At the top of a switchgear cell's back, a cross rail joins the rear posts and anchors the busbar box that stands on the roof. Dimensions are from the cell's centre line (x), front face (y) and the ground (z).

- Posts: inner edges at x = ±400. Rear covers lie flat on y = 1,620. Roof underside: z = 1,697.
- Busbar box: M8 bolts come down through the roof at x = 0 and ±300, y = 1,599, with flange nuts 18 across. A short circuit pushes the box with 1.5 kN, 500 above the roof. Its front bolts are 664 ahead, so the rear ones see 1.5 x 500 / 664 = 1.1 kN of pull.
- Hanging below, with their backs at z = 1,647: a 50 N magnetic catch (M4 at x = ±16) and a switch (M4 at x = 40 and 60), all at y = 1,605.
- A 5.6 mm cable runs along the underside and needs tying near x = 170 and 330.

Yearly need: 300.

Bolts from above and fittings from below call for two level flanges with room for nuts between them. So the rail is a channel, 800 long, 50 high and 40 deep, of 3 mm S235. It is laser-cut, bent, tapped and welded in. Its web closes the back, and its seams are dressed flush so that the cover lies flat.

The upper flange has three 9 mm holes, 21 from the rear face. An 18 mm nut there starts 12 from that face, clear of the bend, which ends at 6. The short circuit's pull is 1.1 / 3 = 0.4 kN a bolt.

The lower flange lies at z = 1,647 and has four M4 threads. In 3 mm they get 3 / 0.7 = 4.3 turns, plenty for a 50 N catch on two screws, so these screws need no nuts. Two pairs of 7 x 4 slots, 12 apart, take the cable ties.

CAD program (CadQuery, mm):

```python
"""Rear head rail.

x = 0 is the cell's centre line, but x runs against the brief's x. y points up from the rail's
mid-height (the brief's z = 1,672), and z points back from its rear face (the brief's y = 1,620).
"""

import cadquery as cq

CLEAR = {3: 3.4, 4: 4.5, 5: 5.5, 6: 6.6, 8: 9, 10: 11, 12: 13.5, 16: 17.5}
TIE_SLOT = (7, 4)
TIE_SLOT_PITCH = 12
FRAME_T = 3
OPENING = 400
REAR_Y = 1620
CROSS_H, CROSS_FLANGE, CROSS_HOLE_IN, CROSS_HOLE_X = 50, 40, 21, (-300, 0, 300)
HEAD_TIE_X = (330, 170)
HEAD_TIE_Y = 1595
CATCH_SCREWS = 32
CATCH_AT = (0, REAR_Y - 15)
REAR_SWITCH_X = 50
SWITCH_SCREWS = [(-10, 0), (10, 0)]


def about(size, middle=0):
    return (middle - size / 2, middle + size / 2)


def channel(length, web, flange, t=FRAME_T):
    """A bent channel along x, its web on z = 0 and its flanges toward -z."""
    outside = (
        cq.Workplane("XY", origin=(0, 0, -flange))
        .box(length, web, flange, centered=(True, True, False))
        .edges("|X and >Z")
        .fillet(2 * t)
    )
    inside = (
        cq.Workplane("XY", origin=(0, 0, -flange))
        .box(length, web - 2 * t, flange - t, centered=(True, True, False))
        .edges("|X and >Z")
        .fillet(t)
    )
    return outside.cut(inside)


screws = [*about(CATCH_SCREWS, CATCH_AT[0]), *(REAR_SWITCH_X + x for x, _ in SWITCH_SCREWS)]

cross_holes = (
    cq.Workplane("XZ")
    .pushPoints([(-x, -CROSS_HOLE_IN) for x in CROSS_HOLE_X])
    .circle(CLEAR[8] / 2)
    .extrude(-CROSS_H / 2)
)
screw_holes = (
    cq.Workplane("XZ")
    .pushPoints([(-x, CATCH_AT[1] - REAR_Y) for x in screws])
    .circle(4 / 2)
    .extrude(CROSS_H / 2)
)

# Two slots astride each centre, for a tie round wires that run along x
tie_slots = (
    cq.Workplane("XZ")
    .pushPoints([(-x, z) for x in HEAD_TIE_X for z in about(TIE_SLOT_PITCH, HEAD_TIE_Y - REAR_Y)])
    .rect(*TIE_SLOT)
    .extrude(CROSS_H / 2)
    .edges("|Y")
    .fillet(1)
)

result = (
    channel(2 * OPENING, CROSS_H, CROSS_FLANGE)
    .cut(cross_holes)
    .cut(screw_holes)
    .cut(tie_slots)
)
```
